Four per toy, 400,000 a year: the small wheel under the foot of a walking robot. It must roll forward freely and lock when the foot pushes back.

Measure sideways from the foot's centre plane. The axle is a 2 mm steel pin between rails whose inner faces are 7.9 out on both sides. It can shift 1.2 mm fore and aft. A rubber tyre, 12 mm outside, 8.15 inside and 6 wide, runs on the centre plane.

A fixed catch in the sole, from 3.5 to 5.9 out on one side, points at the wheel from the front, with its underside at axle height. When the axle lies back, the catch's nose is 5.1 mm ahead of it; on the back stroke the axle rolls forward until the wheel engages. Up to 3 N acts at the tread. Lost travel per step should be small. Expect dust, fluff and little grease.

The axle's own shift engages and frees the ratchet, so the wheel needs no spring or pawl, only teeth that clear the catch when the axle lies back. A tip radius of 4.8 mm leaves 0.3 mm there.

Twelve teeth turn the wheel 15 degrees on average before one meets the catch, which costs 1.6 mm at the tread. Before that the axle has to roll up to the catch, 0.4 mm with the bore's play. The pin turns with the wheel, so the foot goes back 0.4 x (6/1 + 1) = 2.8 mm meanwhile. A step loses 4.4 mm in all, most of it in that gap. Each has a radial locking face 1.2 mm deep and a long ramp behind it. They are 2.9 mm wide, so the whole 2.4 mm of the catch bears when the wheel runs central, and 2.1 mm when it drifts 0.4 mm away from the catch's side; at the tips 3 N at the tread becomes 3 x 6/4.8 = 3.8 N.

I mould the wheel in acetal, which runs on steel with little grease. The 2.2 mm bore gives 0.2 of play, so fluff doesn't jam it. The hub is 15 mm long and leaves 0.4 mm to each rail. The tyre stretches over a chamfer onto an 8.4 mm seat and stops against the teeth, which stand higher.

The part in CadQuery (millimetres):

```python
"""Ratchet wheel."""

import math
import cadquery as cq

CORE_DRAFT = math.tan(math.radians(0.7))
PLAY = 0.2  # moulded running fits
PIN_D = 2
ANKLE_X = 7.5
TYRE_W = 6
TYRE_SEAT_D = 8.4
RATCHET_TEETH, RATCHET_TIP, RATCHET_ROOT, RATCHET_X = 12, 4.8, 3.6, (3.1, 6)
WHEEL_HUB_R = 2.5  # on the ratchet's side, where it is gated


def turned(profile):
    """A round body that is solid up to its axis."""
    section = [(profile[0][0], 0), *profile, (profile[-1][0], 0)]
    return cq.Workplane("XY").polyline(section).close().revolve(360, (0, 0, 0), (1, 0, 0))


def bore(d, start, end, waist, edge=0.3):
    """A through hole with a lead-in at both ends. It has draft from the waist at which its two core pins meet."""
    r = d / 2
    first, last = (r + abs(waist - t) * CORE_DRAFT for t in (start, end))
    return turned([(start - 0.1, first + edge + 0.1), (start + edge, first), (waist, r),
                   (end - edge, last), (end + 0.1, last + edge + 0.1)])


def polar(r, angle):
    return r * math.cos(math.radians(angle)), r * math.sin(math.radians(angle))


step = 360 / RATCHET_TEETH
wheel = turned([(-ANKLE_X, 2.2), (-TYRE_W / 2, 2.3), (-TYRE_W / 2, TYRE_SEAT_D / 2 - 0.4), (-TYRE_W / 2 + 0.4, TYRE_SEAT_D / 2),
                (RATCHET_X[0], TYRE_SEAT_D / 2),
                (RATCHET_X[0], WHEEL_HUB_R + 0.1), (ANKLE_X, WHEEL_HUB_R)])
ratchet = (
    cq.Workplane("YZ", origin=(RATCHET_X[0], 0, 0))
    .polyline([p for k in range(RATCHET_TEETH) for p in (polar(RATCHET_TIP, k * step - 4), polar(RATCHET_TIP, k * step),
                                                         polar(RATCHET_ROOT, k * step))])
    .close()
    .extrude(RATCHET_X[1] - RATCHET_X[0])
)

result = wheel.union(ratchet).cut(bore(PIN_D + PLAY, -ANKLE_X, ANKLE_X, waist=RATCHET_X[0]))
```
